Toy rules ask that cells be reached only with a tool, and that the fastener stay with its cover. Design the cover for a hatch in a toy's underside.

Datum: the hull's outer face is z 0, inward is up; y runs rearward, mm.

- Recess: 25 wide, y -19.2 to 34.8, 1.4 deep, with a ledge all round. A lobe 7.6 wide runs on to a screw boss at y -25.6, which has a round pocket 7.5 wide up to z 3.1.
- Rear edge: a slot 5.2 wide, from z 1.4 to 3.4, open inward.
- Screw: ST2.2 x 12, head 4.2 x 1.8, waisted to 1.5 over the first 6.8. Its thread bites in the boss from z 8.9.
- Two AAA cells lie along y at x ±5.6, undersides at z 2.75. They must not rattle down.
- Nothing stands out of the hull. 100,000 a year.

One screw is quickest for a parent, so the rear edge hooks in first. A tongue 4.6 mm wide reaches 2.1 mm into the slot, and the cover then swings shut. The plate is 24.6 x 53.6 x 1.4 mm, which leaves 0.2 mm all round and lies flush.

At the screw a cup 1.9 mm deep sinks the 1.8 mm head. Its floor is 1.2 mm thick with a 1.8 mm hole. The 2.2 mm thread is driven through once, and then only the waist turns there. The waist gives 6.8 - 1.2 = 5.6 mm of travel, while the thread leaves the boss after 5.0 mm. The screw therefore comes free of the hull but not of the cover.

Two ribs stand 1.25 mm high under the cells, 0.1 mm clear, and stiffen the long plate.

Injection moulded ABS forms plate, cup and tongue together, without slides.

CAD program (CadQuery, mm):

```python
"""Battery cover. The hull's outer face, z 0 in the brief, lies at z = KEEL_Z here."""

import cadquery as cq

WALL = 1.4
DRAFT = 1.0
RIB = 1.0
KEEL_Z = 10.2
CASE_POST = (18.5, 7)
AAA_D = 10.3
AAA_PITCH = 11.2
CASE_Y = CASE_POST[1]
AAA_Z = 18.1
COVER_HALF, COVER_Y = 12.3, (-19, 34.6)
TONGUE_W, TONGUE_L, TONGUE_T, TONGUE_PLAY = 4.6, 2, 1.25, 0.15
COVER_RIB_L, COVER_CORNER = 36, 1.5
SCREW_Y = -25.6
CAPTIVE_HOLE = 1.8
CUP_D, CUP_BORE, CUP_DEPTH, CUP_FLOOR = 7.2, 4.8, 1.9, 1.2


def rod(start, diameter, length):
    """A round peg, post or core pin."""
    return cq.Workplane("XY", origin=start).circle(diameter / 2).extrude(length)


def block(centre, width, length, height):
    """A block that grows from the middle of its base."""
    return cq.Workplane("XY", origin=centre).rect(width, length).extrude(height)


def cover_outline(z, height):
    plate = (
        block((0, sum(COVER_Y) / 2, z), 2 * COVER_HALF, COVER_Y[1] - COVER_Y[0], height)
        .edges("|Z")
        .fillet(COVER_CORNER)
    )
    ear = cq.Workplane("XY", origin=(0, SCREW_Y + 3, z)).slot2D(6 + CUP_D, CUP_D, 90).extrude(height)
    return plate.union(ear)


floor = KEEL_Z + WALL
ribs = (
    cq.Workplane("XY", origin=(0, CASE_Y, floor))
    .pushPoints([(AAA_PITCH / 2, 0), (-AAA_PITCH / 2, 0)])
    .rect(RIB + 0.1, COVER_RIB_L)
    .extrude(AAA_Z - AAA_D / 2 - 0.1 - floor, taper=DRAFT)
)
cover = (
    cover_outline(KEEL_Z, WALL)
    .union(rod((0, SCREW_Y, floor), CUP_D - 0.1, CUP_DEPTH + CUP_FLOOR - WALL))
    .cut(rod((0, SCREW_Y, KEEL_Z), CUP_BORE, CUP_DEPTH))
    .cut(rod((0, SCREW_Y, KEEL_Z), CAPTIVE_HOLE, 5))
    .union(block((0, COVER_Y[1] + 0.3, floor), TONGUE_W, 2 * TONGUE_L, TONGUE_T))
    .cut(block((0, COVER_Y[1] + TONGUE_L, floor), TONGUE_W + 1, 2 * TONGUE_L, TONGUE_PLAY))
    .union(ribs)
)

result = cover
```
